The fingers close this handle to lock a pair of pliers. It drives the moving jaw and one end of a toggle link, and it carries a release lever.

Locked positions, in mm, with x rearward from the jaw tips and y up from the other handle's centre line:
- Jaw, 7 thick: 6.85 rivet at (63.5, -49.5).
- Link, 7 wide at its eye: 6.85 rivet at (94.5, -34.5).
- Release lever, 6.8 wide with a rounded underside: 2.85 rivet at (160.5, -31). The underside of its nose lies at y = -39.1 from x = 138 to 146. The link presses down on it there, and this handle must be the solid stop beneath.
- The other handle's lower edge runs from (54, -29.5) to (122, -13). Stay below it.

Each large rivet carries up to 14.1 kN, and a strong hand squeezes with 400 N. The tool must stay under 280 long and 20 thick. Make 200,000 a year for a low-priced tool kept in damp places.

Three neighbours sit inside this handle and the hand presses on its back, so it is a channel, open upward. It is pressed from 2.5 mm C45 sheet, hardened to 36 HRC and nickel-plated.

The walls stand 7.2 mm apart, which gives the jaw and the link 0.1 mm a side. At each large rivet the bearing stress is 14,100 / (2 × 2.5 × 6.85) = 412 MPa. Rounded ears keep over 4 mm of metal round the jaw's rivet.

The handle runs to x = 237, about 173 mm behind the jaw's rivet. That is five times the 34 mm between its two large rivets, so the hand's force reaches the toggle multiplied.

Its back humps up under the release lever, with the floor a tenth or two of a millimetre below the nose. When the link lands, nose and floor close up into a solid stop. Behind the hump the back curves away, to make room for the lever's stroke. Gentle curves and open walls suit the press.

CAD program (FreeCAD, mm):

```python
"""Moving handle."""

import math

import FreeCAD as App
import Part
from FreeCAD import Vector

HANDLE_PIN = (63.5, -49.5)
LINK_PIN = (94.5, -34.5)
LEVER_PIN = (160.5, -31)
LARGE_RIVET = (7, 9.2, 2.2)
SMALL_RIVET = (3, 5.4, 1.6)
WEB, SIDE_PLAY = 7, 0.1
TANG = WEB + 2 * SIDE_PLAY  # the gap between the walls, in which the jaw and the link turn
SHEET, RIM_R = 2.5, 0.6
HALF = TANG / 2 + SHEET  # half the width over the walls
MOVING_BACK = [(60, -68.5, 0), (76, -58.4, 30), (106, -46, 70), (148, -39.5, 100), (202, -55.3, 160), (242, -55.5, 0)]
MOVING_SIDE = [(52.7, -46.2, 7.8), (60.1, -60.3, 7.8), (74.5, -52.8, 3), (80, -63, 0), (228, -63, 0), (237.2, -54.3, 2),
               (236, -51.3, 3), (198, -45.5, 140), (175, -35.5, 50), (161, -26.5, 14), (148, -26.4, 40), (130, -23.4, 90), (98, -23, 35)]


def corner_arc(before, corner, after):
    """Start, middle and end of the arc that rounds a corner (x, y, radius)."""
    point, radius = Vector(*corner[:2]), corner[2]
    back = (Vector(*before[:2]) - point).normalize()
    ahead = (Vector(*after[:2]) - point).normalize()
    half_angle = back.getAngle(ahead) / 2
    reach = radius / math.tan(half_angle)
    middle = point + (back + ahead).normalize() * (radius / math.sin(half_angle) - radius)
    return point + back * reach, middle, point + ahead * reach


def outline(corners, z):
    following = corners[1:] + corners[:1]
    arcs = [corner_arc(corners[i - 1], corners[i], following[i]) for i in range(len(corners))]
    edges = []
    position = arcs[0][2]
    for corner, (start, middle, end) in zip(following, arcs[1:] + arcs[:1]):
        edges.append(Part.LineSegment(position, start).toShape())
        if corner[2]:
            edges.append(Part.Arc(start, middle, end).toShape())
        position = end
    wire = Part.Wire(edges)
    wire.translate(Vector(0, 0, z))
    return wire


def round_back(back, depth, wall):
    """A round-backed bar that reaches from a back line toward +y, less a wall."""
    start = Vector(*back[0][:2])
    way = Vector(*back[1][:2]) - start
    edges = []
    position = start
    for before, corner, after in zip(back, back[1:], back[2:]):
        arc_start, middle, end = corner_arc(before, corner, after)
        edges.append(Part.LineSegment(position, arc_start).toShape())
        edges.append(Part.Arc(arc_start, middle, end).toShape())
        position = end
    edges.append(Part.LineSegment(position, Vector(*back[-1][:2])).toShape())
    path = Part.Wire(edges)

    radius = HALF - wall
    across = Vector(-way.y, way.x, 0).normalize()
    up = Vector(0, 0, radius)
    near = start + across * HALF
    far = start + across * (depth - HALF)
    slot = Part.Wire([
        Part.LineSegment(near + up, far + up).toShape(),
        Part.Arc(far + up, far + across * radius, far - up).toShape(),
        Part.LineSegment(far - up, near - up).toShape(),
        Part.Arc(near - up, near - across * radius, near + up).toShape(),
    ])
    return path.makePipeShell([slot], True, False)


def trim(corners, half, edge):
    """A pressing's outline seen from the side, and the roll-over of its edge."""
    blank = Part.Face(outline(corners, -half)).extrude(Vector(0, 0, 2 * half))
    rims = [e for e in blank.Edges if e.BoundBox.ZLength < 0.01]
    return blank.makeFillet(edge, rims)


def moving_body(wall):
    return round_back(MOVING_BACK, 45, wall)


large_holes = [
    Part.makeCylinder(LARGE_RIVET[0] / 2, 4 * HALF, Vector(x, y, -2 * HALF))
    for x, y in (HANDLE_PIN, LINK_PIN)
]
small_hole = Part.makeCylinder(SMALL_RIVET[0] / 2, 4 * HALF, Vector(*LEVER_PIN, -2 * HALF))

result = moving_body(0).cut(moving_body(SHEET)).removeSplitter()
result = result.common(trim(MOVING_SIDE, HALF, RIM_R)).removeSplitter()
for hole in large_holes + [small_hole]:
    result = result.cut(hole)
result = result.removeSplitter()

Part.show(result)
```
